Carries a removable cloth ring under a window robot, turns it, and lets air through. Heights are from the glass.

- Shaft: 6 mm square, corners on 8, from 7.8 to 17.7; M3 thread in its end. The wheel slips on by hand.
- Chassis above: bearing hub of 20 diameter down to 16.4, with a 14 mm hole; ribs round it down to 19.2.
- Rubber lip: runs at radius 51.5, height 17.0; needs a smooth flat.
- Cloth ring: ledge at 5.3; bore tapered 3°, radius 53.1 at the ledge. 48 dogs, radii 48.6 to 50.8, with 1.7 mm gaps and pointed roofs from 8 to 11. Three catches hook over the wheel's edge at radius 53.5, height 17. It must go on at any angle.
- Cloth's back at 3.0.
- Torque 2 N m peak; suction 2.4 kPa.
- Damp; 100,000 a year.

The stresses are low, so I mould it in ABS. A web 1.8 mm thick carries the torque. At the 13 mm hub it sees 2000 / (2π x 6.5² x 1.8) = 4 MPa in shear. I dish the web down to 13.8, which leaves 2.6 mm under the chassis hub for air, and give it six holes of 14 mm.

Twelve ribs drive the ring. Twelve divides 48, so all of them find a gap together. Their lower edges are pointed and slide off the dogs' roofs. They are at most 1.5 mm thick in gaps of 1.7. Every second rib runs to the hub; the others stop outside the air holes.

The rim tapers by 3° like the ring's bore and rests on its ledge. On top it has a flat 4 mm wide for the lip.

The socket is a 6.1 mm square, 9.7 mm deep. Below its 1.8 mm floor a recess hides the screw and its washer from the cloth.

The model, in CadQuery:

```python
"""Wheel."""

import math
import cadquery as cq

INNER_WALL = 1.8
RIB = 1.2
DRAFT = 0.6
BEARING_BORE = 8.0
Z_SHAFT = 7.8
SHAFT_SQUARE = 6.0
JOURNAL_D = BEARING_BORE + 0.008  # m5
CLOTH_T = 3.0
WHEEL_R, Z_WHEEL, WHEEL_TAPER, WHEEL_RIBS = 53.5, 17.0, 3, 12
WHEEL_HUB_D, Z_WHEEL_HUB, WEB_R, Z_WEB, WHEEL_LAND_R = 13.0, 17.5, 45.0, 13.8, 49.5
WHEEL_PLAY = 0.1  # the wheel slips on the shaft's square by hand, and its screw clamps it on the shaft's end
AIR_HOLE_D, AIR_HOLE_R = 14.0, 24.0
RING_RELIEF = 0.8
Z_RING_FLOOR = CLOTH_T + 1.5
Z_RING_SEAT = Z_RING_FLOOR + RING_RELIEF


def level(z):
    return cq.Workplane("XY", origin=(0, 0, z))


def section(*corners):
    """A closed sketch from corners (r, z); a third number is the radius that rounds a corner."""
    outline = cq.Wire.makePolygon([cq.Vector(corner[0], corner[1], 0) for corner in corners], close=True)
    sketch = cq.Sketch().face(outline)
    for r, z, radius in (corner for corner in corners if len(corner) == 3):
        sketch = sketch.reset().vertices(cq.selectors.NearestToPointSelector((r, z, 0))).fillet(radius)
    return sketch.reset()


def turned(*corners):
    """The section revolved about the wheel's axis."""
    return cq.Workplane("XZ").placeSketch(section(*corners)).revolve(360, (0, 0, 0), (0, 1, 0))


Z_WHEEL_SCREW = Z_SHAFT - INNER_WALL
WASHER_D = 7.0


def wheel_rim(z):
    """The radius of the wheel's tapered rim at that height."""
    return WHEEL_R - (Z_WHEEL - z) * math.tan(math.radians(WHEEL_TAPER))


z_under, z_roof, z_point, inside = Z_WEB - INNER_WALL, Z_WHEEL - INNER_WALL, Z_RING_SEAT + 0.2, WHEEL_R - 2.3
hub_r, root, tip = WHEEL_HUB_D / 2, (RIB + 0.3) / 2, (RIB + 0.05) / 2
rib = [(0, z_point), (tip, z_point + 0.8), (root, Z_WHEEL), (-root, Z_WHEEL), (-tip, z_point + 0.8)]

wheel = turned(
    (0, CLOTH_T), (hub_r - 0.1, CLOTH_T), (hub_r, z_under, 0.8), (WEB_R + 0.6, z_under, 2), (WHEEL_LAND_R + 0.6, z_roof), (inside, z_roof, 0.6),
    (inside + 0.15, Z_RING_SEAT), (wheel_rim(Z_RING_SEAT) - 0.5, Z_RING_SEAT), (wheel_rim(Z_RING_SEAT + 1.5), Z_RING_SEAT + 1.5), (WHEEL_R, Z_WHEEL),
    (WHEEL_LAND_R, Z_WHEEL), (WEB_R, Z_WEB, 1), (hub_r, Z_WEB, 0.8), (hub_r - 0.05, Z_WHEEL_HUB), (0, Z_WHEEL_HUB),
)
rib_space = turned(
    (0, z_point), (inside + 0.7, z_point), (inside + 0.7, z_roof + 1), (WHEEL_LAND_R, z_roof + 1), (WEB_R, z_under + 1), (0, z_under + 1),
)
for k in range(WHEEL_RIBS):  # pointed below, to find the gaps between the ring's dogs; every second one reaches the hub
    start = AIR_HOLE_R + AIR_HOLE_D / 2 + 2 if k % 2 else hub_r - 1
    wheel = wheel.union(
        cq.Workplane("YZ", origin=(start, 0, 0))
        .polyline(rib).close()
        .extrude(WHEEL_R - start)
        .rotate((0, 0, 0), (0, 0, 1), 360 * k / WHEEL_RIBS)
        .intersect(rib_space)
    )

wheel = wheel.cut(
    level(z_under)
    .polarArray(AIR_HOLE_R, 360 / WHEEL_RIBS, 360, WHEEL_RIBS // 2)
    .circle(AIR_HOLE_D / 2)
    .extrude(Z_WEB - z_under)
)

# parallel socket for the shaft's square
socket = (
    level(Z_SHAFT)
    .rect(SHAFT_SQUARE + WHEEL_PLAY, SHAFT_SQUARE + WHEEL_PLAY)
    .extrude(Z_WHEEL_HUB - Z_SHAFT)
    .intersect(level(Z_SHAFT).circle((JOURNAL_D + WHEEL_PLAY) / 2).extrude(Z_WHEEL_HUB - Z_SHAFT))
)
wheel = (
    wheel.cut(socket)
    .edges(cq.selectors.BoxSelector((-5, -5, Z_WHEEL_HUB - 0.1), (5, 5, Z_WHEEL_HUB + 0.1), boundingbox=True))
    .chamfer(0.3)
)

wheel = wheel.cut(level(CLOTH_T).circle((WASHER_D + 1.2) / 2).extrude(Z_WHEEL_SCREW - CLOTH_T, taper=DRAFT))
wheel = wheel.cut(level(Z_WHEEL_SCREW).circle(3.4 / 2).extrude(Z_SHAFT - Z_WHEEL_SCREW))

result = wheel
```
